A servo motor needs its pinion, 100,000 a year. Heights are from the motor's front face, in mm.

- Motor shaft: 1.5 h5, with a flat that leaves 1.3 across. The flat runs from 2.0 to the shaft's end at 3.7. The motor's bearing boss ends at 1.5.
- The motor turns at up to 16,200 rpm, in both directions, and gives 12 mN m at stall. The pinion must not slip, rattle or climb.
- It drives a brass wheel with 46 teeth, module 0.3, 20 degrees, shift -0.5, 14.1 across, its teeth cut 0.05 thin, at heights 2.3 to 3.5. The axes are 8.25 apart, at worst 0.09 less.
- Motor and pinion are pushed together through a plastic bore of 4.38, closed at height 4.0.
- The shaft can be backed from behind during fitting.

The centres leave 9 teeth. So few would be undercut without a shift of at least 0.47, so I use +0.5. The tips come to 3.54 mm across and pass the bore with 0.4 mm all round.

The tooth force is 12 mN m / 1.35 mm = 9 N, light enough for brass. It is turned from bar, broached and hobbed.

The bore has the shaft's flat, which takes the torque at every reversal. The round part is 1.485 mm H7, at most 0.015 tight, so the pinion neither rattles on the flat nor climbs. Chamfers of 0.1 mm at both mouths start the shaft.

It is 1.8 mm long and overlaps the wheel by 0.4 below and 0.2 above, so small errors in height don't narrow the contact.

The root is 1.35 modules deep. That leaves 0.105 mm under the wheel's tips when the centres are right, and still some at 0.09 short. It also leaves 0.35 mm of brass over the bore.

Centres 0.09 short take up 2 x 0.09 x tan 20° = 0.066 mm of play between the flanks. My teeth are 0.02 thin and the wheel's 0.05, 0.07 mm together, which leaves only 0.004 mm. Run-out of 0.02 mm on each gear, common in hobbed teeth this small, can bring them another 0.02 closer and take up 0.015 mm more, so at the worst centres they can bind. The wheel's teeth must be cut 0.08 thin instead of 0.05: 0.10 mm together, against 0.081 taken up. I don't thin mine, as their tips are only 0.075 mm wide.

CAD program (CadQuery, mm):

```python
"""Motor pinion. Its underside lies on z = 0, which is 1.9 above the motor's front face. The flat in its bore takes the torque; the press fit keeps it from rattling on the flat or lifting."""

import math
import cadquery as cq

EDGE = 0.2
PRESS_PINION = 0.015
PRESSURE_ANGLE, BACKLASH, ROOT_ROUND = 20, 0.02, 0.2
DEDENDUM, DEEP_ROOT = 1.25, 1.35  # of the wheels; of the pinions, so that their wheels' tips don't bottom on short centres


class Gear:
    def __init__(self, module, teeth, shift, topping=0, backlash=BACKLASH, dedendum=DEDENDUM):  # shift, topping and dedendum in modules
        self.module, self.teeth, self.shift = module, teeth, shift
        self.topping, self.backlash, self.dedendum = topping, backlash, dedendum


MOTOR_PINION = Gear(0.3, 9, 0.5, 0.1, dedendum=DEEP_ROOT)
MOTOR_PINION_B = 1.8
BREAK = 0.1  # edge break on small turned parts
MOTOR_SHAFT = 1.5
MOTOR_FLAT = 1.3
MOTOR_PINION_PILOT = 1.05  # drilled, before the bore with its flat is broached


def polar(r, angle):
    return r * math.cos(angle), r * math.sin(angle)


def tip_radius(gear):
    return gear.module * (gear.teeth / 2 + 1 + gear.shift - gear.topping)


def root_radius(gear):
    return gear.module * (gear.teeth / 2 - gear.dedendum + gear.shift)


def flank(gear, top, play=0):
    """(radius, angle) along the involute flank on the +y side of the tooth along +x, from the root's rounding to radius top; play thickens the tooth."""
    alpha, pitch = math.radians(PRESSURE_ANGLE), gear.module * gear.teeth / 2
    base, foot = pitch * math.cos(alpha), root_radius(gear) + ROOT_ROUND * gear.module
    thickness = gear.module * (math.pi / 2 + 2 * gear.shift * math.tan(alpha)) - gear.backlash + play
    at_base = thickness / (2 * pitch) + math.tan(alpha) - alpha
    radii = [foot + (top - foot) * k / 5 for k in range(6)]
    rolls = [math.sqrt(max((r / base) ** 2 - 1, 0)) for r in radii]
    return [(r, at_base - t + math.atan(t)) for r, t in zip(radii, rolls)]


def tooth_gap(gear, length, play=0):
    """The space between two teeth; a tooth lies along +x."""
    step = 2 * math.pi / gear.teeth
    side = flank(gear, tip_radius(gear) + gear.module / 20, play)
    near, far = [polar(r, a) for r, a in side], [polar(r, step - a) for r, a in side]
    return (
        cq.Workplane("XY")
        .moveTo(*near[0])
        .spline(near[1:], includeCurrent=True)
        .lineTo(*polar(tip_radius(gear) + gear.module, step / 2))
        .lineTo(*far[-1])
        .spline(far[-2::-1], includeCurrent=True)
        .threePointArc(polar(root_radius(gear), step / 2), near[0])
        .close()
        .extrude(length)
    )


def bored(profile, bore, mouth=EDGE):
    """A section closed by a through bore with a lead-in at both mouths."""
    length = profile[-1][1]
    return profile + [(bore / 2 + mouth, length), (bore / 2, length - mouth), (bore / 2, mouth), (bore / 2 + mouth, 0)]


def disc_profile(radius, length, edge=BREAK):
    return [(radius - edge, 0), (radius, edge), (radius, length - edge), (radius - edge, length)]


MOTOR_PINION_BLANK = disc_profile(tip_radius(MOTOR_PINION), MOTOR_PINION_B)
MOTOR_PINION_BORE = MOTOR_SHAFT - PRESS_PINION


def pinion(gear, profile, bore, mouth=EDGE):
    part = cq.Workplane("XZ").polyline(bored(profile, bore, mouth)).close().revolve(360, (0, 0, 0), (0, 1, 0))
    gap = tooth_gap(gear, profile[-1][1])
    for k in range(gear.teeth):
        part = part.cut(gap.rotate((0, 0, 0), (0, 0, 1), 360 / gear.teeth * k))
    return part


broach = (
    cq.Workplane("XY")
    .circle(MOTOR_PINION_BORE / 2)
    .extrude(MOTOR_PINION_B)
    .cut(
        cq.Workplane("XY")
        .box(MOTOR_SHAFT, MOTOR_SHAFT, MOTOR_PINION_B, centered=(False, True, False))
        .translate((MOTOR_FLAT - MOTOR_SHAFT / 2, 0, 0))
    )
)

result = pinion(
    MOTOR_PINION, MOTOR_PINION_BLANK, MOTOR_PINION_PILOT, (MOTOR_PINION_BORE - MOTOR_PINION_PILOT) / 2 + BREAK
).cut(broach)
```
